- Hub on which a harvester's delimbing knife swings. Two per machine, so 80 a year.
- It turns on a fixed 40 mm pin between two bulkheads whose faces are 200 apart.
- Bronze bushes: 40 bore, 44 outside, 40 long. The pin brings grease to a point 47.5 mm from the middle.
- Two knife arms, 10 thick with middles 38 apart, are welded round the hub, centred 53.75 from its middle.
- Between the arms a cylinder pushes with 49 kN, 80 mm from the axis. Its eye has a radius of 19 and must clear the hub. So must its 25 mm rod, whose middle passes 48.7 mm from the axis with the knife shut, and 47.7 at the end of the stroke.

The arms sit off-centre, so a long hub is needed to keep the knife from rocking. It is 198 mm long, which leaves 1 mm at each bulkhead. A bush is pressed into either end, with their middles 158 apart. The nearer one takes about 41 kN of the cylinder's push, or 26 MPa on its bearing area.

The bore is 44 right through. Between the bushes it forms a grease space, and the pin's outlet opens into it.

Outside it is 70 mm. That leaves a 13 mm wall for the arms' welds and 26 mm to the cylinder's eye.

A plain hub would leave the cylinder's rod only 1.2 mm with the knife shut and 0.2 mm at the end of the stroke, which a welded head can't be trusted to keep. So a groove is turned round it between the arms, 16 wide and 3 deep, centred 53.75 from its middle. That leaves the rod 3.4 mm to the groove's edges with the knife shut and 2.5 at the end of the stroke. The wall there is 10, and bending between the bushes reaches only about 52 MPa.

The two knives have their arms toward opposite ends of the hub. It therefore has the same groove on the other side of its middle, and fits both knives either way round.

The hub is turned from S355 hollow bar, which saves boring out solid steel and welds well to the arms. Chamfered edges lead the bushes in.

The model, in CadQuery:

```python
"""Knife boss."""

import cadquery as cq

BUSH = {20: (23, 15), 30: (34, 30), 40: (44, 40), 50: (55, 40), 60: (65, 40), 70: (75, 40)}  # wrapped bushes, ISO 3547: outside, length
SIDE_PLAY = 1  # each side of an eye in its fork


def boss(bore, d, length):
    """A sleeve about z = 0, chamfered outside, with a lead-in at each end of its bore."""
    return (
        cq.Workplane("XY")
        .workplane(offset=-length / 2)
        .circle(d / 2)
        .circle(bore / 2)
        .extrude(length)
        .edges("%CIRCLE")
        .chamfer(1)
    )


BULKHEADS = (15, 350, 570)
HEAD_BULKHEAD = 20
KNIFE_BOSS_D = 70
ROD_GROOVE_AT, ROD_GROOVE_WIDE, ROD_GROOVE_DEEP = 53.75, 16, 3  # clears the cylinder's rod; one each side of the middle, so that the hub fits both knives


def bay(k):
    return BULKHEADS[k] + HEAD_BULKHEAD / 2, BULKHEADS[k + 1] - HEAD_BULKHEAD / 2


def bay_boss(k):
    start, end = bay(k)
    return end - start - 2 * SIDE_PLAY


def make_knife_boss():
    grooves = (
        cq.Workplane("XZ")
        .pushPoints([(KNIFE_BOSS_D / 2, z) for z in (-ROD_GROOVE_AT, ROD_GROOVE_AT)])
        .rect(2 * ROD_GROOVE_DEEP, ROD_GROOVE_WIDE)
        .revolve(360, (0, 0, 0), (0, 1, 0))
    )
    return boss(BUSH[40][0], KNIFE_BOSS_D, bay_boss(1)).cut(grooves)


result = make_knife_boss()
```
